A powered wrist aid needs the thumb-side half of its forearm cuff, 50 a year, for a cold, damp room with daily disinfection. From the wrist centre (X to the elbow, Y out of the back of the hand, Z to the thumb), it covers a padded arm that grows from Y −41 to 34 and 30 mm high above Z = 0 at X 12, to Y −61 to 38 and 44 mm high at X 120, and is welded to the other half at Z = 0 along the back-of-hand edge only, while the bent elbow's crook comes forward to X 155 between Y −40 and −5. The palm-side edge stays free, over a slit 12 mm wide behind X 100 and a window for the hand ahead of it; straps draw the slit shut, and a 3 mm key, welded to this edge from X 120 to 156, runs in a notch of the other half. Two 12 mm posts pass through it at (165, −62, 13) and (167, 20, 38), each pulled toward the wrist with 150 N at 10 mm above the surface and held by a plate inside with a 3 mm rivet, 36 and 14 mm nearer the wrist; two 7 mm nuts pass along Z at X 46 and 76, Y 0.

Fifty curved shells a year suit vacuum forming over one positive, in polypropylene, which stands disinfectant and welds to the other half. The wall is 3 mm, and the sides lean in by 3° so that the shell leaves its form.

The elbow's crook sets the trim line. On the thumb side the shell stops at about X 146 to 150, but both posts stand further back. So two ears run on past the scoop: one on the back-of-hand side to X 194, and one along the palm-side edge, some 28 mm high, to about X 210 at Z = 0, where it is free. The scoop's corners have a 7 mm radius, as a sharp inside corner would start a crack.

Holes are drilled in a jig after forming: 12.1 mm for the posts, 3.1 mm for the rivets and 7.2 mm for the nuts. The narrow palm-side ear has no rivet of its own; that plate reaches forward to where the shell is whole.

The model, in build123d:

```python
"""Forearm cover."""

import functools
import math
from bisect import bisect
from build123d import *

FOREARM_ROWS = [(0, -44, 37, -38, 33, 2.0), (36, -44, 37, -38, 33, 2.0), (60, -49, 38, -39, 36, 2.0), (84, -55, 39, -42, 40, 2.0),
                (120, -64, 41, -45, 47, 2.1), (186, -64, 41, -45, 47, 2.1), (226, -65, 39, -44, 46, 2.1)]
HAND_BACK, HAND_PALM = 27, -38
HAND_ROWS = [(-12, -52, 38, HAND_PALM, HAND_BACK, 2.7), (26, -52, 38, HAND_PALM, HAND_BACK, 2.7), (36, -52, 40, HAND_PALM, HAND_BACK, 2.7),
             (54, -52, 45, -35, HAND_BACK, 2.7), (72, -52, 49, -32, HAND_BACK, 2.7), (104, -52, 49, -32, HAND_BACK, 2.7)]
WALL, DRAFT, SKIRT, ROOT_GAP = 3, 3, 10, 0.14
FOREARM_FROM = 12
FOREARM_TO = 212
ELBOW_SCOOP = [(194, 60), (194, 24), (184, 9), (150, -3), (146, -43), (160, -52), (FOREARM_TO - 12, -54), (FOREARM_TO + 3, -66)]
TRIM_R = 7
RIVET_HOLE = 3.1
FOREARM_SCREWS = (46, 76)
NUT_HOLE = 7.2
MUSCLES = {"extensor": ((166, 345), (10, 106), 25), "flexor": ((165, 166), (10, 278), -100),
           "ulnar": ((162, 298), (10, 191), 60), "radial": ((167, 49), (10, 12), -65)}
POST_HOLE = 12.1
POST_RIVET = 14
LONG_PLATE_RIVET = 36
DOWN = (Align.CENTER, Align.CENTER, Align.MAX)


def row_at(rows, x):
    """The row at x, on curves that pass through the given rows and never overshoot them."""
    k = min(max(bisect([r[0] for r in rows], x) - 1, 0), len(rows) - 2)
    rate = lambda i, j: (rows[i + 1][j] - rows[i][j]) / (rows[i + 1][0] - rows[i][0])

    def slope(i, j):
        p, q = rate(max(i - 1, 0), j), rate(min(i, len(rows) - 2), j)
        return 2 * p * q / (p + q) if p * q > 0 else 0

    h = rows[k + 1][0] - rows[k][0]
    t = (x - rows[k][0]) / h
    return [(1 + 2 * t) * (1 - t) ** 2 * rows[k][j] + t * (1 - t) ** 2 * h * slope(k, j)
            + t * t * (3 - 2 * t) * rows[k + 1][j] + t * t * (t - 1) * h * slope(k + 1, j) for j in range(1, len(rows[0]))]


def steps(start, end, count):
    return [start + (end - start) * k / count for k in range(count + 1)]


def skin(rows, x, angle):
    """A point of a shell's outer face. Both halves lean in from the seam by the draft."""
    y0, y1, z0, z1, full = row_at(rows, x)
    c, s, half = math.cos(math.radians(angle)), math.sin(math.radians(angle)), (y1 - y0) / 2
    r = (abs(c / half) ** full + abs(s / (z1 if s > 0 else z0)) ** full) ** (-1 / full)
    return Vector(x, (y0 + y1) / 2 + r * c * (1 - math.tan(math.radians(DRAFT)) * abs(r * s) / half), r * s)


def normal(rows, x, angle):
    around = skin(rows, x, angle + 0.5) - skin(rows, x, angle - 0.5)
    return around.cross(skin(rows, x + 0.5, angle) - skin(rows, x - 0.5, angle)).normalized()


def lifted(rows, x, angle, lift):
    """The point of the same section on the face that lies lift above the skin."""
    n = normal(rows, x, angle)
    return skin(rows, x, angle) + Vector(0, n.Y, n.Z) * (lift / (n.Y ** 2 + n.Z ** 2))


def seat(rows, x, angle, lift=0, aim=(1, 0, 0)):
    """A place on a shell: Z out of it, X toward aim."""
    n = normal(rows, x, angle)
    return Location(Plane(skin(rows, x, angle) + n * lift, Vector(aim) - n * n.dot(Vector(aim)), n))


@functools.cache
def half_form(name, side, lift):
    """The solid under one half of a shell, grown by lift; it runs a skirt past the seam."""
    rows = {"forearm": FOREARM_ROWS, "hand": HAND_ROWS}[name]
    sections, skirt = [], SKIRT - lift / 3
    for x in steps(rows[0][0] + 2 + lift / 3, rows[-1][0] - 2 - lift / 3, 20):
        points = [lifted(rows, x, side * a, lift) for a in steps(0.6, 179.4, 18)]
        ways = [Vector(0, way * math.tan(math.radians(DRAFT)), -side) * skirt for way in (1, -1)]
        points = [points[0] + ways[0], points[0] + ways[0] / 2, *points, points[-1] + ways[1] / 2, points[-1] + ways[1]]
        spans = [0, 0.6, *(1.2 + k for k in range(19)), 19.8, 20.4]
        sections.append(Wire([Edge.make_spline(points, parameters=spans), Edge.make_line(points[-1], points[0])]))
    return Solid.make_loft(sections)


def half_shell(name, side, outline):
    """One formed half, trimmed to an outline as seen along the pull."""
    keep = Pos(0, 0, side * ROOT_GAP / 2) * Solid.extrude(outline.face(), (0, 0, side * 80))
    return (half_form(name, side, 0) & keep) - half_form(name, side, -WALL)


def trim_outline(points, square):
    """A trim line through points with round corners, closed over square corners that lie off the shell."""
    with BuildSketch() as outline:
        with BuildLine():
            FilletPolyline(*points, radius=TRIM_R)
            Polyline(points[-1], *square, points[0])
        make_face()
    return outline.sketch


ON_FOREARM, ON_HAND = ({name: m[k] for name, m in MUSCLES.items()} for k in (0, 1))
RIVET_ARMS = {name: LONG_PLATE_RIVET if name == "flexor" else POST_RIVET for name in MUSCLES}
RIVETS = {name: (x - RIVET_ARMS[name], angle) for name, (x, angle) in ON_FOREARM.items()}


def shell_holes(rows, places):
    return [(seat(rows, x, angle, 2), d) for group, d in places for x, angle in group]


def post_holes(*names):
    return shell_holes(FOREARM_ROWS, [([ON_FOREARM[name] for name in names], POST_HOLE), ([RIVETS[name] for name in names], RIVET_HOLE)])


COVER_HOLES = post_holes("flexor", "radial") + [(Pos(x, 0, row_at(FOREARM_ROWS, x)[3] + 2), NUT_HOLE) for x in FOREARM_SCREWS]
HOLE_DEEP = 10


def cover_outline():
    return trim_outline(ELBOW_SCOOP, [(FOREARM_TO + 3, -80), (FOREARM_FROM, -80), (FOREARM_FROM, 60)]) & Pos(0, 0) * Rectangle(2 * FOREARM_TO, 200)


name = "forearm"
side = 1
outline = cover_outline()
holes = COVER_HOLES

with BuildPart() as part:
    add(half_shell(name, side, outline))
    for place, d in holes:
        with Locations(place):
            Cylinder(d / 2, HOLE_DEEP, align=DOWN, mode=Mode.SUBTRACT)

result = part.part
```
